- Needed: 10,000 a year, one for each end of a ball screw nut, to keep chips and dust out and grease in.
- Datum: the nut's end face, z = 0, outward positive; angles counter-clockwise seen from outside.
- Screw: 20 outside, 17.2 root, 5 mm right-hand lead, groove for 3.5 balls centred 10.35 from the axis. The groove's centre passes z = 3.39 at 280 degrees.
- Nut: a recess 25 in diameter and 0.8 deep.
- Cap over it: a seat 25 in diameter up to z = 6, then a 22 mouth up to z = 7.5. A notch at 32 degrees is 3 wide and 2 deep, and reaches 14.7 from the axis.
- The wiper must stay in phase with the groove and must not rattle.
- Motion: the screw turns at up to 2,000 rpm; drag should be negligible.
- -10 to +70 °C, in grease.

Low drag at 2,000 rpm rules out a rubbing lip, so the wiper follows the thread with a gap of 0.15. It is moulded in TPU, which stands grease and chips.

- A ridge of 1.6 radius runs in the groove for 335 degrees. Staying under one turn lets the mould part along its crest.
- The bore is 20.3, for the same gap over the screw's crest.
- The foot is 24.9 across and fills both recess and seat. It is 7.0 high in 6.8 of room, so the cap nips it by 0.2.
- A 2.9 wide lug in the cap's notch holds the ridge in phase.
- The 21.9 nose comes out level with the cap. A slit 2 deep through one side of it gives a scraping edge, and the ring behind stays closed.
- The slit is 0.7 wide at its floor, with flanks leaning 3 degrees so that the blade forming it can shut against the core.

CAD program (CadQuery, mm):

```python
"""Wiper."""

import math

import cadquery as cq

SCREW_D, LEAD = 20, 5
BALL_D = 3.5
PITCH_R, BORE_D = 10.35, 21  # radius of the groove's centre; diameter at which the ridge's section ends, inside the wiper's wall
BODY_L = 31
CHAMFER = 0.4
END = BODY_L / 2
CAP_H = 7.5
MOUTH_D = 22
WALL = 1.5
DRAFT = 1
FIX_ANGLE = 77
WIPER_D, WIPER_FIT, WIPER_GAP = 25, 0.05, 0.15  # foot, play in the cap, gap to the screw
PILOT = 0.8  # the wiper's foot stands in a recess of the body, which centres it and its cap
RIDGE_START, RIDGE_ARC = 280, 335  # under one turn, so that it leaves the mould
LUG_W, LUG_H, LUG_ANGLE = 3, 2, FIX_ANGLE - 45  # keys the wiper to its cap
SLIT_W, SLIT_ANGLE = 0.7, 197  # width at the floor
SLIT_DRAFT = 3  # the blade that forms the slit shuts on the core with these flanks
SLIT_DEPTH = 2  # gives a scraping edge; the ring behind it stays closed
WIPER_NIP = 0.2  # the cap presses the wiper's foot onto the body
RIDGE_Z = (LEAD * RIDGE_START / 360 - END) % LEAD  # in phase with the raceway


def helix(arc):
    return cq.Wire.makeHelix(LEAD, LEAD * arc / 360, PITCH_R)


def wiper_slit():
    return (
        cq.Workplane("XY", origin=(0, 0, CAP_H - SLIT_DEPTH))
        .center(WIPER_D / 2, 0)
        .rect(WIPER_D / 2, SLIT_W)
        .extrude(2 * SLIT_DEPTH, taper=-SLIT_DRAFT)
        .rotate((0, 0, 0), (0, 0, 1), SLIT_ANGLE)
    )


def wiper_ridge():  # runs in the screw's groove
    radius = BALL_D / 2 - WIPER_GAP
    flat_x = BORE_D / 2
    flat_z = math.sqrt(radius**2 - (flat_x - PITCH_R) ** 2)
    return (
        cq.Workplane("XZ")
        .moveTo(flat_x, -flat_z)
        .threePointArc((PITCH_R - radius, 0), (flat_x, flat_z))
        .close()
        .sweep(helix(RIDGE_ARC), isFrenet=True)
        .rotate((0, 0, 0), (0, 0, 1), RIDGE_START)
        .translate((0, 0, RIDGE_Z))
    )


foot = (
    cq.Workplane("XY")
    .circle(WIPER_D / 2 - WIPER_FIT)
    .extrude(CAP_H - WALL + WIPER_NIP, taper=DRAFT)
)
pilot = (
    cq.Workplane("XY")
    .circle(WIPER_D / 2 - WIPER_FIT)
    .extrude(-PILOT)
    .faces("<Z")
    .edges()
    .chamfer(CHAMFER)
)
mouth = cq.Workplane("XY").circle(MOUTH_D / 2 - WIPER_FIT).extrude(CAP_H)
lug = (
    cq.Workplane("XY")
    .center(WIPER_D / 2, 0)
    .rect(2 * WALL, LUG_W - 2 * WIPER_FIT)
    .extrude(LUG_H - WIPER_FIT, taper=DRAFT)
    .rotate((0, 0, 0), (0, 0, 1), LUG_ANGLE)
)
above = cq.Workplane("XY", origin=(0, 0, CAP_H)).circle(WIPER_D).extrude(2 * LEAD)

wiper = (
    foot.union(pilot)
    .union(mouth)
    .union(lug)
    .faces(">Z")
    .workplane(origin=(0, 0, 0))
    .hole(SCREW_D + 2 * WIPER_GAP)
    .union(wiper_ridge())
    .cut(above)
    .cut(wiper_slit())
)

result = wiper
```
